- Keeps the copper end turns of a small 24 V armature off its steel core and shaft; one at each end of the core.
- Core: 43 mm across, 12 slots with 3 mm teeth between them. Slot floors are rounded, 2.1 mm in radius about points 14 mm from the axis. Roofs are at 19.6 mm, mouths 2.2 mm wide.
- A PET liner 0.25 mm thick lies against the floor and side walls of each slot, and runs on through the insulators at both ends.
- From one end face of the core, four pegs stand out 0.25 mm, 1.6 mm across, on a radius of 8.6 mm, 90° apart and each in line with a tooth.
- Shaft 12.04 mm, with a collar 13 mm across and 0.8 mm long against the core at one end.
- The commutator's hub begins 10.2 mm from the core's face.
- Wire 0.63 mm, wound tight over the edges; windings reach about 115 °C.
- 100,000 a year, interchangeable between ends.

Glass-filled PBT stands the winding's heat and the wire's pull, and the V0 grade resists flame if a coil burns. Injection moulding gives the star shape in one shot, with a plain two-part mould.

The star is 1.2 mm thick and repeats the core's slots. It is 42.4 mm across, 0.3 mm a side inside the core, so it can't touch the magnets. A sleeve 15.2 mm across rises 9 mm from it and covers the shaft. Together they make the 10.2 mm that meets the commutator's hub, so no bare steel is left between.

One part serves both ends because its face has clearance for everything: a recess 0.9 mm deep for the collar, and four pits, 1.8 mm across and 0.3 mm deep, for the pegs. Where there is no collar or peg these simply stay empty. The 12.1 mm bore slips on by hand, and the sleeve has 1° of draft.

The model, in build123d:

```python
"""End insulator."""

from functools import cache
from math import cos, radians, sin, tan
from build123d import *

DRAFT = 1
ROTOR_D, SLOTS = 43, 12
TOOTH, SLOT_FOOT, SLOT_ROOF, SLOT_MOUTH = 3, 14, 19.6, 2.2  # the yoke under the slots keeps the flux out of the solid shaft
SLOT_HALF_ANGLE = 180 / SLOTS
SLOT_R = SLOT_FOOT * sin(radians(SLOT_HALF_ANGLE)) - TOOTH / 2
CORE_BORE = 12
PEG_D, PEG, PEG_RADIUS, PEGS = 1.6, 0.25, 8.6, 4  # half-sheared pegs lock each lamination to the next
COLLAR_D, COLLAR = 13, 0.8  # the stack is pressed against it
INSULATOR, INSULATOR_SLEEVE_D, INSULATOR_SLEEVE, INSULATOR_BORE = 1.2, 15.2, 9, CORE_BORE + 0.1


def polar(radius, angle):
    return radius * cos(radians(angle)), radius * sin(radians(angle))


def lean(height, angle=DRAFT):
    return height * tan(radians(angle))


def turned(points):
    """A solid of revolution about z, from its half section (radius, z)."""
    with BuildPart() as part:
        with BuildSketch(Plane.XZ):
            Polygon(*points, align=None)
        revolve(axis=Axis.Z)
    return part.part


def slot_body(inset, roof):
    """A winding slot along +x, its walls inset, up to a flat roof."""
    r = SLOT_R - inset
    x, y = polar(r, 90 + SLOT_HALF_ANGLE)
    wide = y + lean(roof - SLOT_FOOT - x, SLOT_HALF_ANGLE)
    with BuildSketch() as slot:
        with BuildLine():
            ThreePointArc((SLOT_FOOT + x, y), (SLOT_FOOT - r, 0), (SLOT_FOOT + x, -y))
            Polyline((SLOT_FOOT + x, -y), (roof, -wide), (roof, wide), (SLOT_FOOT + x, y))
        make_face()
    return slot.sketch


@cache
def slot_outline():
    with BuildSketch() as slot:
        add(slot_body(0, SLOT_ROOF))
        fillet(slot.vertices().group_by(Axis.X)[-1], 0.3)
        with Locations((ROTOR_D / 2 - 1, 0)):
            Rectangle(3.2, SLOT_MOUTH)
    return slot.sketch


def slotted_disc(d):
    with BuildSketch() as disc:
        Circle(d / 2)
        Circle(CORE_BORE / 2, mode=Mode.SUBTRACT)
        with PolarLocations(0, SLOTS):
            add(slot_outline(), mode=Mode.SUBTRACT)
    return disc.sketch


PEG_PLACES = [polar(PEG_RADIUS, (k + 0.5) * 360 / PEGS) for k in range(PEGS)]


def insulator_bore():
    """A slip fit on the shaft, with a recess for its collar."""
    r, top, recess, deep = INSULATOR_BORE / 2, INSULATOR + INSULATOR_SLEEVE, COLLAR_D / 2 + 0.1, COLLAR + 0.1
    return turned([(0, 0), (recess + lean(deep, 5), 0), (recess, deep), (r + lean(top - deep, 0.8), deep), (r, top), (0, top)])


with BuildPart() as insulator:
    extrude(slotted_disc(ROTOR_D - 0.6), amount=INSULATOR)
    with BuildSketch(Plane.XY.offset(INSULATOR)):
        Circle(INSULATOR_SLEEVE_D / 2)
    extrude(amount=INSULATOR_SLEEVE, taper=DRAFT)
    add(insulator_bore(), mode=Mode.SUBTRACT)
    # pits take the pegs of the last lamination; the slot liners key the insulator to the stack
    with BuildSketch():
        with Locations(*PEG_PLACES):
            Circle(PEG_D / 2 + 0.1)
    extrude(amount=PEG + 0.05, mode=Mode.SUBTRACT)

result = insulator.part
```
